- The left-hand bearing of a drone's tilting camera, through which its leads leave.
- Leads: one 1.4 mm bundle and three 0.5 mm cores. Their plugs are already on and are too big for any bore here.
- Datum: tilt axis, distances outward from the camera's middle.
- The camera's wall, 14 to 15 mm out, turns 90° on this part in a 5.8 mm hole.
- The cradle's prong, 15.3 to 17.3 mm out, holds it still in a 5.75 mm eye. The eye has a 2 mm slit that opens downward.
- It goes in from outside, after the leads are laid in the eye.
- Load: its share of an 11 g camera, plus knocks.
- 60,000 a year.

Since the plugs cannot pass through, the journal has to go over the leads from the side. A slit along its whole length, 1.67 mm at its narrowest, lets the 1.4 mm bundle in. The part is then pushed home along the axis.

The slit faces rearward while the eye's slit faces down. Each is therefore backed by solid wall of the other part, and the leads cannot slip out. The 3.6 mm bore holds the bundle and the cores side by side with room to twist through 90°, and its outer end is flared where they bend away. The bore's inner end is rounded by 0.3 mm, because the leads turn with the camera there and would chafe on a square edge.

Outside it is 5.6 mm across, for both holes, and reaches 1 mm past the camera's wall. A 10 mm flange sets its depth against the prong, where it is glued. The load is tiny, so moulded ABS does, and the mould parts under the flange.

CAD program (CadQuery, mm):

```python
"""Hollow trunnion. The camera's left journal. It is slit, so it goes sideways over the leads, and their plugs need not pass its bore.
The origin is the camera's middle on the tilt axis; outward is -x, rearward -y, and up +z."""

import cadquery as cq

deep_draft = 0.6                                   # of the slit, which narrows toward the camera's middle
trunnion_d = 5.6
trunnion_flange_d = 10
fork_x = 15.3
fork_t = 2
lead_slit = 1.8
mouth_r = 0.3                                      # rounds the bore's inner end, where the leads turn with the camera

face = fork_x + fork_t + 0.05

# half section (x, r), turned about the tilt axis
trunnion = (
    cq.Workplane("XY")
    .polyline([
        (-13, 1.8),
        (-13, trunnion_d / 2 - 0.1),
        (-13.4, trunnion_d / 2),
        (-face, trunnion_d / 2),
        (-face, trunnion_flange_d / 2),
        (-face - 0.8, trunnion_flange_d / 2),
        (-face - 1.3, trunnion_flange_d / 2 - 0.5),
        (-face - 1.3, 2.5),
        (-face - 0.6, 1.85),
    ])
    .close()
    .revolve(360, (0, 0, 0), (1, 0, 0))
    .faces(">X")
    .edges(cq.selectors.RadiusNthSelector(0))
    .fillet(mouth_r)
)

slit = (
    cq.Workplane("YZ", origin=(-face - 2, 0, 0))
    .center(-trunnion_flange_d / 2, 0)
    .rect(trunnion_flange_d, lead_slit)
    .extrude(face + 2 - 12, taper=deep_draft)
)

result = trunnion.cut(slit)
```
